Under the front of a plank worktop, a cross-piece ties the planks together and carries several fittings. x is from the bench's middle; heights are from the worktop's underside.

- It lies against the rear of a front rail 20 mm thick and 33 mm high. Posts with inner faces at x = ±531 mm stand 13 mm behind that rail's rear face.
- Twelve planks are nailed to it.
- Two strips, 25 mm wide and 33 mm high, meet its rear face at x = 122 and 514 mm. They push up with about 25 N in all when a drawer tips.
- Two door catches hang below it on a 4.5 mm packing, centred at x = -261 and -192 mm, 8 mm behind the rail. Each has two screws at 39 mm centres.
- With the rail it carries 250 N over a 609 mm opening.
- Damp air; 3,000 a year.

The piece works as a beam beside the rail, so I give it the rail's full 33 mm height and 25 mm of thickness. Sharing by thickness, it takes 139 N of the 250 N. That is 139 x 609 / 4 = 21,200 Nmm, or 4.7 N/mm², which is easy for spruce. Its ends stop short of the posts, so there the screws pass its share to the rail. Even with all 250 N on it, the rail would see 250 x 609 / 4 = 38,100 Nmm, or 10.5 N/mm², under half of the 24 N/mm² of C24 spruce.

It is 1,058 mm long and clears each post by 2 mm, so the worktop drops in without forcing.

Three pilot holes in the front face, 10 mm below the top, take screws through the rail. In the rear face, pairs of 8 mm dowel holes at x = 119 and 511 mm hold the strips and keep them from turning.

Four 2 mm pilots from below suit the catch screws. They go 8.6 mm deep, as 16 mm screws lose 3.5 mm in the catch and 4.5 mm in the packing.

It is a straight bar: sawn, drilled and stained.

The part in CadQuery (millimetres):

```python
"""Front batten, under the worktop. It carries the door catches and the kickers, the two strips that meet its rear face. y = 0 is the middle of its thickness."""

import cadquery as cq

BOTH = (-1, 1)  # left and right, front and rear, or bottom and top
WIDTH = 1133
W, T = 33, 20  # face and thickness of the frame stock
PILOT = 2.5
SMALL_PILOT = 2
TIP_ROOM = 0.6
FRAME_SCREW = 40
CATCH_SCREW = 16
DOWEL = 8
DOWEL_L = 30
DOWEL_PITCH = 16
WORK_Z = 910
TOP_T = 15
OVERHANG = 2.5
HIGH = WORK_Z - TOP_T
OUT_X = WIDTH / 2 - OVERHANG
POST_IN = OUT_X - W
BAY_W = 420
BAY_X, BAY_LEFT = POST_IN - BAY_W / 2, POST_IN - BAY_W
JAMB_X = {-1: -POST_IN, 1: BAY_LEFT - W}
CUPBOARD_X = (JAMB_X[-1] + JAMB_X[1]) / 2
TOP_SCREW_PITCH = 423
TOP_SCREW_Z = HIGH - 10
TOP_SCREW_X = [i * TOP_SCREW_PITCH for i in (-1, 0, 1)]
SEAM = 2
BATTEN_T = 25
DOOR_T = 18
DOOR_GAP = 3
STRIKE_T = 1.5
STRIKE_IN = 8
CATCH_D = 15
CATCH_H = 13
CATCH_FLANGE = 3.5
CATCH_PITCH = 39
POLE_OUT = 1
CATCH_X, CATCH_Y = W + DOOR_GAP / 2, DOOR_T + STRIKE_T + POLE_OUT + CATCH_D / 2
CATCH_RISE = DOOR_GAP + STRIKE_IN - CATCH_H / 2  # the packing, which centres the magnets on the doors' strike plates
DRAWER_GAP = 2
WALL = 12
BOX_W = 404
GUIDE_X, STOP_IN = BOX_W / 2 + DRAWER_GAP, DRAWER_GAP + WALL / 2
STOP_X = [BAY_X + s * (GUIDE_X - STOP_IN) for s in BOTH]  # in line with the drawers' sides
BATTEN_Y = T + BATTEN_T / 2
KICKER_OFFSET = 6  # of the kickers' dowels, to the left of the drawer's sides

front = cq.Workplane("XZ", origin=(0, -BATTEN_T / 2, 0))
rear = cq.Workplane("ZX", origin=(0, BATTEN_T / 2, 0))  # local x is Z, local y is X
bottom = cq.Workplane("YX", origin=(0, 0, -W))  # local x is Y, local y is X

result = (
    cq.Workplane("XY")
    .box(2 * (POST_IN - SEAM), BATTEN_T, W)
    .translate((0, 0, -W / 2))
    # screws through the top rail
    .copyWorkplane(front)
    .pushPoints([(x, TOP_SCREW_Z - HIGH) for x in TOP_SCREW_X])
    .hole(PILOT, FRAME_SCREW - T + TIP_ROOM)
    # dowels of the kickers
    .copyWorkplane(rear)
    .pushPoints([(-W / 2 + s * DOWEL_PITCH / 2, x - KICKER_OFFSET) for x in STOP_X for s in BOTH])
    .hole(DOWEL, DOWEL_L / 2 + 1)
    # screws of the catches
    .copyWorkplane(bottom)
    .pushPoints(
        [(CATCH_Y - BATTEN_Y, CUPBOARD_X + s * CATCH_X + e * CATCH_PITCH / 2) for s in BOTH for e in BOTH]
    )
    .hole(SMALL_PILOT, CATCH_SCREW - CATCH_FLANGE - CATCH_RISE + TIP_ROOM)
)
```
